Between a piston and the steel key that keeps it from turning we want a cheap piece that wears instead of them. It travels with the piston, 225 mm at up to 250 mm/s, for hours a day, in a little grease.

The piston has a pocket 13 wide and 30 long, with R2.5 corners and its floor 17.5 mm from the cylinder's axis. The barrel's bore, 48 mm, closes the pocket from outside. The key is 7.938 mm wide and stands between 20.5 and 24.5 mm from the axis, with its inner edges rounded by 0.4 mm. It enters from the end when the barrel is slid on, and may arrive slightly off line. The torque reaches 3.8 N m in both directions. Please allow for 300 a year.

Acetal slides well on steel with little grease, and is milled from plate in minutes. No screw is needed: the block drops into the pocket with 0.04 mm of play, and the barrel's wall keeps it there.

It is 5.3 mm high. Its top corners then stay 0.3 mm clear of the bore, while the slot's flanks still overlap the flat of the key by 1.9 mm.

The slot is 8.05 mm wide, 0.11 mm more than the key, so the piston hardly rocks. Its floor lies 2.7 mm up and clears the key by 0.3 mm; only the flanks work. Over the 25 mm of straight flank, 3.8 N m gives about 174 N, or 3.7 MPa, which acetal bears easily.

Both mouths flare by 0.6 mm a side over 2.5 mm, so that the key finds its way in from either end.

The model, in FreeCAD:

```python
"""Wear block. Lies in the piston's pocket, and slides along the guide key.

The origin is the middle of the pocket's floor, 17.5 from the cylinder's axis; z points away from that axis, and y along it.
"""

import FreeCAD as App
import Part
from FreeCAD import Vector

RUN = 0.04  # taken off the block's width and length, as play in the pocket
BLOCK_W = 13
BLOCK_L = 30
BLOCK_H = 5.3
BLOCK_CORNER = 2.5
BLOCK_SLOT_W = 8.05
BLOCK_FLOOR = 2.7
BLOCK_FLARE, BLOCK_FLARE_L = 0.6, 2.5  # at both mouths of the wear block's slot


def block_flank():
    """One flank of the wear block's slot, with its flared mouths."""
    half, end = BLOCK_SLOT_W / 2, BLOCK_L / 2
    return [(half + BLOCK_FLARE, -end), (half, BLOCK_FLARE_L - end), (half, end - BLOCK_FLARE_L), (half + BLOCK_FLARE, end)]


width, length = BLOCK_W - RUN, BLOCK_L - RUN
block = Part.makeBox(width, length, BLOCK_H, Vector(-width / 2, -length / 2, 0))
corners = [e for e in block.Edges if abs(e.CenterOfMass.z - BLOCK_H / 2) < 1e-6]
block = block.makeFillet(BLOCK_CORNER, corners)

outline = block_flank() + [(-x, -y) for x, y in block_flank()]
points = [Vector(x, y, BLOCK_FLOOR) for x, y in outline]
slot = Part.Face(Part.makePolygon(points + points[:1])).extrude(Vector(0, 0, BLOCK_H))

result = block.cut(slot)
Part.show(result)
```
